Owners haul a pool cleaner in by its cable with up to 100 N, and none of that may reach the plug inside. The 9 mm cable passes a rubber grommet in an 18 mm hole of the top cover. Measured down from the cover's outer face, the grommet has a bead 20.4 mm across that ends at 5 mm, and below that a plain sleeve, 13 mm outside, which hangs down to 19 mm. This piece must grip the cable through the sleeve. It is fitted from below after the cable is threaded, at the length the fitter chooses, and must come off for a new cable. It stays wet; 60,000 a year.

A slit collar round the sleeve grips the cable at any length, and the rubber spreads the pressure so that the cable's jacket isn't cut. PP bends easily and takes no harm from the pool, and one moulding with one screw is enough.

The bore is 12.7 mm, a little under the sleeve. A 2.9 mm screw draws the 2.4 mm slit together, through one ear and into a longer boss on the other, which gives it 8 mm of thread. To hold 100 N at a friction of 0.3 over 12 mm of cable takes about 1 MPa. On the collar's 12.7 mm bore that makes 75 N of tension, which such a screw can give.

At 21 mm the collar is wider than the cover's hole, so a hard pull ends on the cover, with the bead between. The grip is to be tested wet.

The model, in build123d:

```python
"""Strain relief. A slit collar that squeezes the grommet's sleeve onto the cable.

z runs up along the cable; z = 0 is the middle of the collar, 11.2 mm below the cover's outer face."""

from math import radians, tan
from build123d import *

DRAFT = 0.6


def cut(*tools):
    add(list(tools), mode=Mode.SUBTRACT)


def cone(d, z0, z1, at=(0, 0), draft=DRAFT):
    """A round boss or core, d across at z0, that narrows toward z1."""
    plane = Plane((*at, z0), x_dir=(1, 0, 0), z_dir=(0, 0, 1 if z1 > z0 else -1))
    h = abs(z1 - z0)
    return Solid.make_cone(d / 2, d / 2 - h * tan(radians(draft)), h, plane) if draft else Solid.make_cylinder(d / 2, h, plane)


def rod(d, z0, z1, at=(0, 0)):
    return cone(d, z0, z1, at, 0)


def pad(w, l, z0, z1, at=(0, 0), r=0, draft=DRAFT):
    """A rectangular pad, rib or core, w by l at z0, that narrows toward z1."""
    grow = max(-abs(z1 - z0) * tan(radians(draft)), 0)
    wide, narrow = (z1, z0) if grow else (z0, z1)
    with BuildPart() as p:
        with BuildSketch(Plane((*at, wide), x_dir=(1, 0, 0), z_dir=(0, 0, narrow - wide))):
            RectangleRounded(w + 2 * grow, l + 2 * grow, r + grow) if r else Rectangle(w + 2 * grow, l + 2 * grow)
        extrude(amount=abs(z1 - z0), taper=abs(draft))
    return p.part


SLEEVE_D = 13
RELIEF_D = 21
RELIEF_H = 12
RELIEF_EAR = 13.5
RELIEF_SCREW = Pos(RELIEF_EAR, 3.8, 0) * Rot(X=-90)

half = RELIEF_H / 2
with BuildPart() as p:
    add([cone(RELIEF_D, 0, half), pad(9, 7.6, 0, half, (RELIEF_EAR - 0.7, 0))])
    cut(cone(SLEEVE_D - 0.3, 0, half, draft=-DRAFT), pad(16, 2.4, half, 0, (11, 0)))
    mirror(about=Plane.XY)
    add(RELIEF_SCREW * rod(6, -6, -14))
    cut(RELIEF_SCREW * rod(2.3, -3.8, -15), RELIEF_SCREW * rod(3.2, 1, -3.8))

result = p.part
```
